The pilot's camera on a small drone hangs under the main plate. Camera and mount weigh 12 g together and hang at four points. The rotors shake the plate at 283 Hz in hover; no more than about a seventh of that may reach the camera.

Design the piece that joins plate and mount at each point. Measured from the plate's underside:
- The plate is 3.5 mm thick. It has a 3 mm hole with a counterbore in its top face, 5 mm across and 1 mm deep. Nothing may stand proud of that face.
- The mount's foot lies from 5 to 6.5 mm below, with a 4.7 mm hole.
- It goes in without tools or loose parts.
- 4,000 a year.

Passing a seventh at 283 Hz needs a bounce below about 100 Hz. For 12 g on four points that means roughly 1 N/mm each. A solid plug this small would be far stiffer, so the piece is a hollow ball of soft silicone, about 30 Shore A. It is 6.4 mm across with a 0.55 mm wall. I estimate 0.9 N/mm: √(4 × 900 / 0.012) / 2π = 87 Hz, which passes about a tenth. A test must confirm it.

A 3 mm neck goes up through the plate to a 4.6 mm head, which ends flush with the top face. Below, a 4.7 mm neck sits in the foot between two lips of 5.8 mm. The lower lip is folded through the foot by hand. The head can't go in that way: it must cross 2.5 mm of a 3 mm hole, and a plain flush head leaves nothing above the plate for fingers to pull. So it carries a pull tail, 2.5 mm thick and 15 mm long, of which 11.5 mm stands above the plate when the pull begins. With its 1.4 mm bore pressed shut, the head's 15 mm² of silicone must thin to the hole's 7 mm², a stretch to about twice its length. I estimate a pull of 11 N. That is 3.3 MPa in the 3.4 mm² round the bore at the tail's root, and such silicone stands about 7 MPa. The tail is snipped off flush once the head is seated. That snip takes cutters, so the need to go in without tools is met but for this one cut.

It is pressed in a split mould on a ball-ended core. The core strips out through a 3.6 mm mouth at the foot, and silicone stretches that far easily.

The part in CadQuery (millimetres):

```python
"""Camera damper. A thin hollow ball of 30 Shore A silicone between two necks; z = 0 is the underside of the main plate.
Each gives 0.9 N/mm, so the 12 g on four of them bounce at 87 Hz, under a third of the rotors' 283 Hz in hover."""

import math
import cadquery as cq

PLATE_T = 3.5
BALL_D, BALL_H, BALL_NECK, BALL_BORE, BALL_SINK_D, BALL_SINK, FOOT_T = 6.4, 5, 3, 1.4, 5, 1, 1.5
BALL_WALL, BALL_MOUTH, BALL_LIP_D, BALL_LIP = 0.55, 3.6, 5.8, 0.6  # the mould's core is stripped through the mouth
TAIL_D, TAIL_L = 2.5, 15  # fingers pull the head through the plate by it; then it is snipped off flush
FOOT_HOLE = BALL_MOUTH + 2 * BALL_WALL
BALL_CENTRE = (BALL_LIP - BALL_H) / 2


def ball_hollow():
    """The room inside a camera damper."""
    r, low, high = BALL_D / 2 - BALL_WALL, -BALL_H - FOOT_T - BALL_LIP, PLATE_T
    mouth, bore = BALL_MOUTH / 2, BALL_BORE / 2
    mouth_top = BALL_CENTRE - math.sqrt(r ** 2 - mouth ** 2)
    roof = math.sqrt(r ** 2 - (-BALL_WALL - BALL_CENTRE) ** 2)
    return (
        cq.Workplane("XZ")
        .moveTo(0, low)
        .lineTo(mouth, low)
        .lineTo(mouth, mouth_top)
        .threePointArc((r, BALL_CENTRE), (roof, -BALL_WALL))
        .lineTo(bore, -BALL_WALL)
        .lineTo(bore, high)
        .lineTo(0, high)
        .close()
        .revolve(360, (0, 0, 0), (0, 1, 0))
    )


neck, head, lip, foot, seat, low = BALL_NECK / 2, BALL_SINK_D / 2 - 0.2, BALL_LIP_D / 2, FOOT_HOLE / 2, PLATE_T - BALL_SINK, -BALL_H - FOOT_T
shoulder = math.sqrt((BALL_D / 2) ** 2 - BALL_CENTRE ** 2)
damper = (
    cq.Workplane("XZ")
    .moveTo(0, low - BALL_LIP)
    .lineTo(lip - 0.3, low - BALL_LIP)
    .lineTo(lip, low)
    .lineTo(foot, low)
    .lineTo(foot, -BALL_H)
    .lineTo(lip, -BALL_H)
    .lineTo(lip, BALL_LIP - BALL_H)
    .lineTo(shoulder, BALL_LIP - BALL_H)
    .threePointArc((BALL_D / 2, BALL_CENTRE), (shoulder, 0))
    .lineTo(neck, 0)
    .lineTo(neck, seat)
    .lineTo(head, seat)
    .lineTo(head - 0.2, PLATE_T)
    .lineTo(TAIL_D / 2, PLATE_T)
    .lineTo(TAIL_D / 2, PLATE_T + TAIL_L)
    .lineTo(0, PLATE_T + TAIL_L)
    .close()
    .revolve(360, (0, 0, 0), (0, 1, 0))
    .cut(ball_hollow())
)

result = damper
```
